This stem carries one corner of a rack and sets its level. It screws into an M10 x 1.5 thread in a plate 6 mm thick, whose underside is normally 42 mm above the floor and must be able to move at least 30 mm in all; a 5 mm lock nut jams against that underside. Below, the stem stands on a pad with an 8.2 mm hole in a flat 2.5 mm thick, its top 7 mm above the floor, and the two must stay together. An installer turns the stem with a spanner from the side. In the worst case it carries 2.6 kN down and 270 N sideways at the floor. Indoors, 8,000 a year.

Travel sets the length. The thread runs from 15 to 64 mm above the floor, so the plate can come down 21 mm, until the lock nut nears the thread's end, or go up 15 mm with all 6 mm still engaged.

At 8,000 a year I cold head the stem from C10C, roll the thread and zinc plate it. The steel is soft because the 8 mm spigot is riveted under the pad, to an 11 mm head that stays 3 mm off the floor. The rivet only keeps the pad on; the weight passes through the 13 mm hexagon's underside, at about 28 MPa. The hexagon is 6 mm high, with a 9 mm neck above it where the thread runs out.

Sideways load is the weak point. Wound right out, 270 N acts 52 mm below the lock nut: 14 N m on the thread's 53 mm³ root, about 260 MPa, and the weight adds 50 MPa. That relies on the steel's cold working, and has to be tested.

The model, in OpenSCAD:

```openscad
// Foot stem. M10 stud with a spanner hexagon; its spigot is riveted under the pad. Origin: on the floor.

$fn = 96;

M10 = 10;
PAD_T = 2.5;
PAD_H = 7;
HEX_AF = 13;
HEX_H = 6;
NECK_D = 9;  // where the rolled thread runs out
NECK_H = 2;
THREAD_START = PAD_H + HEX_H + NECK_H;
STEM_TOP = 64;
SPIGOT_D = 8;
RIVET_D = 11;
RIVET_H = 1.5;
tail_d = RIVET_D;
tail_h = RIVET_H;

eps = 0.01;

module stem() {
    translate([0, 0, PAD_H])
        cylinder(d = HEX_AF / cos(30), h = HEX_H, $fn = 6);

    // the neck and the spigot reach into their wider neighbours by eps
    translate([0, 0, PAD_H + HEX_H - eps])
        cylinder(d = NECK_D, h = NECK_H + 2 * eps);

    translate([0, 0, THREAD_START])
        cylinder(d = M10, h = STEM_TOP - THREAD_START);

    translate([0, 0, PAD_H - PAD_T - eps])
        cylinder(d = SPIGOT_D, h = PAD_T + 2 * eps);

    translate([0, 0, PAD_H - PAD_T - tail_h])
        cylinder(d = tail_d, h = tail_h);
}

stem();
```
